This short axle carries one driven wheel of a pallet shuttle and passes torque to it from a cross axle inside the frame. It also drives a chain to the next wheel. Measure along the axle from the side plate's outer face, outward positive.

- Bearings of 25 mm bore: 18 mm wide from +19 to +37, and 15 mm wide from −63 to −48.
- Wheel hub: a 52 mm socket from +39 to +49, with four M6 screws from outside on a 38 mm circle.
- Chain sprocket, 25 mm bore with 8 mm keyway, from −70 to −98.
- Coupling hub, same bore and keyway, from −101 to −131.
- Wheel load up to 7.6 kN at +42, turning; torque up to 70 N m.
- Sprocket and coupling must slide on by hand; the bearings must not creep.
- 400 a year.

One bar of 42CrMo4 is turned to a 180 mm axle with its wheel head in one piece, so no joint sits in the bending load. The head is 52 mm across and 10 mm thick. It centres the hub and holds the four M6 threads. A 31 mm shoulder behind it bears on the outer bearing's inner ring only.

The wheel acts 14 mm outside that bearing's middle: 7.6 kN × 14 mm = 106 N m, which is 69 MPa in a 25 mm shaft. The alloy steel leaves a good fatigue margin.

The two bearing seats are ground 0.01 mm over size. Between them the shaft drops to 24.5 mm, so the axle, which goes in from outside, isn't a press fit in the outer bearing all the way. Beyond a circlip groove at −63 the shaft is 0.04 mm under size for the sliding parts. One 50 mm keyway serves both sprocket and coupling. At 70 N m the key pushes with 5.6 kN, just under 100 MPa on its flank in the coupling.

CAD program (FreeCAD, mm):

```python
"""Drive stub."""

import math
import FreeCAD as App
import Part
from FreeCAD import Vector

KEYWAY_DEPTH = {8: 4, 14: 5.5}
WHEEL_PCD = 38
NOSE_Z = 37
NOSE_GAP = 2
HEAD_D, HEAD_T = 52, 10  # the axle's head centres the hub
HEAD_Z = (NOSE_Z + NOSE_GAP, NOSE_Z + NOSE_GAP + HEAD_T)
HOUSING_L = 63
AXLE_D = 25
AXLE_SHOULDER_D = 31
RELIEF_D, RELIEF_Z = 24.5, (-45, 16)  # between an axle's two seats
SEAT_OVER = 0.01
SLIP = 0.04
SHAFT_CLIP = dict(t=1.2, lug=4.4, back=3, hole=2, wide=4, groove=23.9, slot=1.3, gap=4.2)  # DIN 471 25 x 1.2
DRIVE_STUB_L = 131
DRIVE_KEY = (50, -99)
UP = Vector(0, 0, 1)


def ring_of(pcd, start):
    """Four points on a pitch circle."""
    return [(pcd / 2 * math.cos(math.radians(start + 90 * k)), pcd / 2 * math.sin(math.radians(start + 90 * k))) for k in range(4)]


def holes(points, z, d, depth):
    """Holes down into a face, at (x, y) on the level z."""
    return [Part.makeCylinder(d / 2, depth, Vector(x, y, z - depth)) for x, y in points]


def half_section(*steps):
    """What a turned piece is revolved from: (diameter, z) all round."""
    points = [Vector(d / 2, 0, z) for d, z in steps]
    return Part.Face(Part.makePolygon(points + points[:1]))


def keyway(place, wide, long):
    """A closed DIN 6885 keyway along z: place is on the shaft's crown, on the +x side."""
    r = wide / 2
    s = long / 2 - r
    a, b = place + Vector(0, -r, -s), place + Vector(0, -r, s)
    c, d = place + Vector(0, r, s), place + Vector(0, r, -s)
    slot = Part.Wire([
        Part.LineSegment(a, b).toShape(),
        Part.Arc(b, place + Vector(0, 0, long / 2), c).toShape(),
        Part.LineSegment(c, d).toShape(),
        Part.Arc(d, place - Vector(0, 0, long / 2), a).toShape(),
    ])
    return Part.Face(slot).extrude(Vector(-KEYWAY_DEPTH[wide], 0, 0))


reach = DRIVE_STUB_L
key = DRIVE_KEY

seat, end, head, clip = AXLE_D + SEAT_OVER, AXLE_D - SLIP, HEAD_D - SLIP, -HOUSING_L - SHAFT_CLIP["slot"]
# both ends have a 1 mm chamfer
section = half_section(
    (0, -reach), (end - 2, -reach), (end, -reach + 1), (end, clip),
    (SHAFT_CLIP["groove"], clip), (SHAFT_CLIP["groove"], -HOUSING_L), (seat, -HOUSING_L),
    (seat, RELIEF_Z[0]), (RELIEF_D, RELIEF_Z[0] + 1), (RELIEF_D, RELIEF_Z[1] - 1), (seat, RELIEF_Z[1]), (seat, NOSE_Z),
    (AXLE_SHOULDER_D, NOSE_Z), (AXLE_SHOULDER_D, HEAD_Z[0]), (head, HEAD_Z[0]),
    (head, HEAD_Z[1] - 1), (head - 2, HEAD_Z[1]), (0, HEAD_Z[1]))
axle = section.revolve(Vector(0, 0, 0), UP, 360)
axle = axle.cut(holes(ring_of(WHEEL_PCD, 0), HEAD_Z[1], 6, HEAD_T))
axle = axle.cut(keyway(Vector(AXLE_D / 2, 0, key[1]), 8, key[0]))

result = axle
Part.show(result)
```
